- Upright at a corner of a blank hopper. It locates the blanks' side edge while a hand-loaded stack slides down.
- Neighbour: an end guide, a stainless strip 50 mm wide and 2.28 mm thick, that locates the blanks' end. The two stand at a right angle and meet at the end guide's edge.
- Datum: underside of the ledge that carries the stack. The end guide reaches 352 mm above it.
- The stack may be as high as the end guide. Operators drop in bundles that are up to 30 mm out of place sideways.
- Knocks: 100 N outward at the top.
- Blanks are 3 mm corrugated board and must not be scuffed.
- 100 a year.

Bundles arrive up to 30 mm off, so the guide needs a mouth as well as a straight face. I fold both from one strip of 304 sheet, 50 mm wide and 2.28 mm thick, the same gauge as the end guide that it is welded to. Equal sheets weld evenly, and bare stainless doesn't rub off on the board.

The face is straight for 365 mm, a little above the end guide, and then flares outward by 39 mm over 70 mm. That catches the worst bundle with 9 mm to spare.

The flare stands free above the weld. A knock of 100 N at its tip, 83 mm higher, gives about 190 MPa (8,300 N mm / 43.3 mm³). Yield is 205 MPa, so there is little in hand; a harder blow will bend the mouth, which can be straightened by hand.

The part in CadQuery (millimetres):

```python
"""Side guide."""

import math

import cadquery as cq

GAUGE_13 = 2.28
GUIDE_W = 50
GUIDE_H = 365

# Sheet bent along its middle line, with the brake's inside radius for that thickness.
inside = 2.5
bend = math.atan2(40 - GAUGE_13 / 2, 70)
rise = GAUGE_13 / 2 * math.tan(bend / 2)
dy = GAUGE_13 / 2 * math.cos(bend)
dz = GAUGE_13 / 2 * math.sin(bend)

outer_corner = (0, GUIDE_H + rise)
inner_corner = (GAUGE_13, GUIDE_H - rise)

guide = (
    cq.Workplane("YZ")
    .polyline([
        (0, 0),
        outer_corner,
        (40 - dy, GUIDE_H + 70 + dz),
        (40 + dy, GUIDE_H + 70 - dz),
        inner_corner,
        (GAUGE_13, 0),
    ])
    .close()
    .extrude(GUIDE_W / 2, both=True)
    .edges("|X").edges(cq.selectors.NearestToPointSelector((0, *outer_corner)))
    .fillet(inside + GAUGE_13)
    .edges("|X").edges(cq.selectors.NearestToPointSelector((0, *inner_corner)))
    .fillet(inside)
)

result = guide
```
